- The rear shell of an astronaut robot's head, white and smooth.
- Datum: the nod axis at the head's middle. The seam with the front shell is the upright plane through it.
- Front shell at the seam, half width at height: 158 at −38, 186 at 10, 187 at 80, 174 at 175, 148 at 243, 102 at 277 mm.
- Inside the rim sits a 6 mm ABS plate, glued in, from 1.5 to 7.5 mm behind the seam plane.
- That plate is held by four M4 screws from behind, at x ±130, height 45, and x ±60, height 225. The shell must come off on the standing robot.
- On top: a cap of 86 mm diameter at a height of 290 mm, glued to the front shell only, with a plug and lead passing down. A hand may lean on it with 100 N.
- Below: the neck's collar, which does not move with the head, 92 mm in radius with its top at −80 mm; near it the shoulders and, in front, the screen's camera pod. Nothing under −45 mm, as a servo nods the head 12 degrees, 13 at its stops, and fingers need 25 mm between rim and collar.
- 100 a year.

A deep, smooth bowl at 100 a year is a vacuum forming: ABS with a 2.5 mm wall, routed and painted. With the chin and crown, which are cut out only afterwards, the bowl has about twice the area of its opening, so it is drawn from 5 mm sheet, which leaves 2.5 mm on average; 2.5 mm sheet would leave 1.25 mm. The sides lean in by 1.5 degrees from the seam, so the shell leaves its tool, and it is about 163 mm deep.

The rim stops 0.3 mm behind the seam plane, half of a 0.6 mm gap. The four screws sit on the inner plate, far inside, so the shell needs only 9 mm holes in line with them for head and key. It slides off straight backward.

The top is cut at 290 mm and has half of a 64 mm opening. The plug passes there, and the 86 mm cap covers the edge and rests on the shell round it.

The bottom ends at −45 mm. There the surface runs in at 53 degrees from upright at the back and 65 at the sides, and a plain level cut would leave a sharp edge. The router therefore cuts the opening upright, 2.5 mm inside the outline, which leaves a blunt rim for fingers to meet.

CAD program (build123d, mm):

```python
"""Head back."""

import math
from bisect import bisect
from functools import cache
from itertools import accumulate
from build123d import *

UP = (0, 0, 1)
BACK = (0, 1, 0)
HANGING = (Align.CENTER, Align.CENTER, Align.MAX)


def pair(x, *rest):
    return [(x, *rest), (-x, *rest)]


def seat(point, way=UP):
    """A place whose z axis points that way."""
    return Plane(point, z_dir=way).location


def level(points, z, way=UP, frame=Pos()):
    return [frame * seat((x, y, z), way) for x, y in points]


def upright(points, y, way, frame=Pos()):
    return [frame * seat((x, y, z), way) for x, z in points]


SHELL_WALL = 2.5
SEAM = 0.6
DRAFT = 1.5
BASE_R = 250
HEAD = ((-64, 76, 76, 76, 2), (-57, 104, 104, 104, 2), (-50, 132, 135, 122, 2.3), (-38, 158, 162, 138, 2.65), (-19, 176, 182, 150, 2.9), (10, 186, 196, 158, 2.9), (42, 188, 200, 162, 2.8),
        (80, 187, 197, 163, 2.65), (125, 182, 190, 161, 2.55), (175, 174, 178, 154, 2.5), (215, 163, 166, 143, 2.5), (243, 148, 154, 130, 2.5), (263, 127, 138, 113, 2.45),
        (277, 102, 115, 92, 2.35), (285, 70, 79, 66, 2.2), (290, 40, 42, 40, 2), (294, 15, 15, 15, 2))
HEAD_FRONT = tuple((z, -a, a, -face, n) for z, a, face, back, n in HEAD)
HEAD_BACK = tuple((z, -a, a, back, n) for z, a, face, back, n in HEAD)
CHIN, CROWN = -45, 290  # through the nod the rim stays 25 from the collar (the finger gap of ISO 13854) and 21 from shoulders and camera pod, where the servo presses with 40 N at most
CHIN_LAND, CROWN_OPENING_R, RIM_CUT = 2.5, 32, 8  # routed, so that the rims are blunt
HEAD_SCREWS = [*pair(130, 45), *pair(60, 225)]


def bores(d, depth, places):
    """Holes in the open part, down from each place."""
    with Locations(*places):
        Cylinder(d / 2, depth, align=HANGING, mode=Mode.SUBTRACT)


def block(xs, ys, zs, mode=Mode.ADD):
    """A box between two values on each axis."""
    with Locations(tuple(sum(span) / 2 for span in (xs, ys, zs))):
        Box(*(abs(b - a) for a, b in (xs, ys, zs)), mode=mode)


def smooth(rows):
    """More rows between the given ones, on curves through them."""
    steps = [math.hypot(b[0] - a[0], max(abs(v - u) for u, v in zip(a[1:4], b[1:4]))) for a, b in zip(rows, rows[1:])]
    rates = [[(v - u) / h for u, v in zip(a, b)] for a, b, h in zip(rows, rows[1:], steps)]
    slopes = [rates[0], *([(p * k + q * h) / (h + k) for p, q in zip(a, b)] for a, b, h, k in zip(rates, rates[1:], steps, steps[1:])), rates[-1]]
    middles = [[(u + v) / 2 + h * (p - q) / 8 for u, v, p, q in zip(a, b, m, n)] for a, b, m, n, h in zip(rows, rows[1:], slopes, slopes[1:], steps)]
    return [row for two in zip(rows, middles) for row in two] + [rows[-1]]


def arch(z, x0, x1, depth, n, count=20):
    """Points along half a section, from x1 on the parting over its depth in y to x0; it leans in by the draft."""
    middle, half, lean = (x0 + x1) / 2, (x1 - x0) / 2, abs(depth) * math.tan(math.radians(DRAFT))
    turns = [k * math.pi / 720 for k in range(721)]
    rise = [math.sin(t) ** (2 / n) if 0 < k < 720 else 0 for k, t in enumerate(turns)]
    fine = [(middle + (half - lean * r) * math.copysign(abs(math.cos(t)) ** (2 / n), math.cos(t)), depth * r, z) for t, r in zip(turns, rise)]
    run = [0, *accumulate(math.dist(a, b) for a, b in zip(fine, fine[1:]))]
    spots = [(bisect(run, s := run[-1] * k / count) - 1, s) for k in range(1, count)]
    return [Vector(fine[0]), *(Vector(fine[i]) + (Vector(fine[i + 1]) - Vector(fine[i])) * ((s - run[i]) / (run[i + 1] - run[i])) for i, s in spots), Vector(fine[-1])]


def tangents(points):
    chords = [b - a for a, b in zip(points, points[1:])]
    return [chords[0], *(a * (b.length / a.length) + b * (a.length / b.length) for a, b in zip(chords, chords[1:])), chords[-1]]


@cache
def half_body(rows, wall=0.0, section_of=arch):
    """One half of a body along z, through rows (z, x0, x1, depth, fullness). With a wall: the room in it (or, if negative, a coat over it), reaching 1 past the parting."""
    grid, side = [section_of(*row) for row in smooth(rows)], math.copysign(1, rows[0][3])
    if wall:
        rising = list(zip(*(tangents(column) for column in zip(*grid))))
        grid = [[p - a.cross(b).normalized() * side * wall for p, a, b in zip(ring, tangents(ring), up)] for ring, up in zip(grid, rising)]
        grid = [[Vector(p.X, p.Y if 0 < k < len(ring) - 1 else -side, p.Z if 0 < i < len(grid) - 1 else ring[0].Z) for k, p in enumerate(ring)] for i, ring in enumerate(grid)]
    return Solid.make_loft([Wire([Edge.make_spline(ring, parameters=list(range(len(ring)))), Edge.make_line(ring[-1], ring[0])]) for ring in grid])


def half_shell(rows, low, high):
    """A formed half shell, trimmed at the seam and at two heights."""
    side = math.copysign(1, rows[0][3])
    with BuildPart() as part:
        block((-BASE_R, BASE_R), (side * SEAM / 2, side * BASE_R), (low, high))
        add(half_body(rows), mode=Mode.INTERSECT)
        add(half_body(rows, SHELL_WALL), mode=Mode.SUBTRACT)
    return part.part


ACCESS_D = 9


@cache
def head_plan(z, wall, inset):
    """The outline of the head, or of the room in it, at a height, drawn in all round."""
    points = []
    for rows in (HEAD_BACK, HEAD_FRONT):
        rim = section(half_body(rows, wall), Plane.XY.offset(z), mode=Mode.PRIVATE).edges().sort_by(SortBy.LENGTH)[-1]
        for k in range(16):
            point, along = rim @ ((k + 0.5) / 16), rim % ((k + 0.5) / 16)
            out = along.cross(Vector(UP))
            points.append(point - out * math.copysign(inset, out.dot(point)) - Vector(0, 0, z))
    return Face(Wire([Edge.make_spline(sorted(points, key=lambda p: math.atan2(p.Y, p.X)), periodic=True)]))


def head_openings():
    extrude(Pos(0, 0, CHIN) * head_plan(CHIN, 0.0, CHIN_LAND), RIM_CUT, UP, mode=Mode.SUBTRACT)
    bores(2 * CROWN_OPENING_R, RIM_CUT, level([(0, 0)], CROWN))


with BuildPart() as part:
    add(half_shell(HEAD_BACK, CHIN, CROWN))
    bores(ACCESS_D, BASE_R, upright(HEAD_SCREWS, BASE_R, BACK))
    head_openings()

result = part.part
```
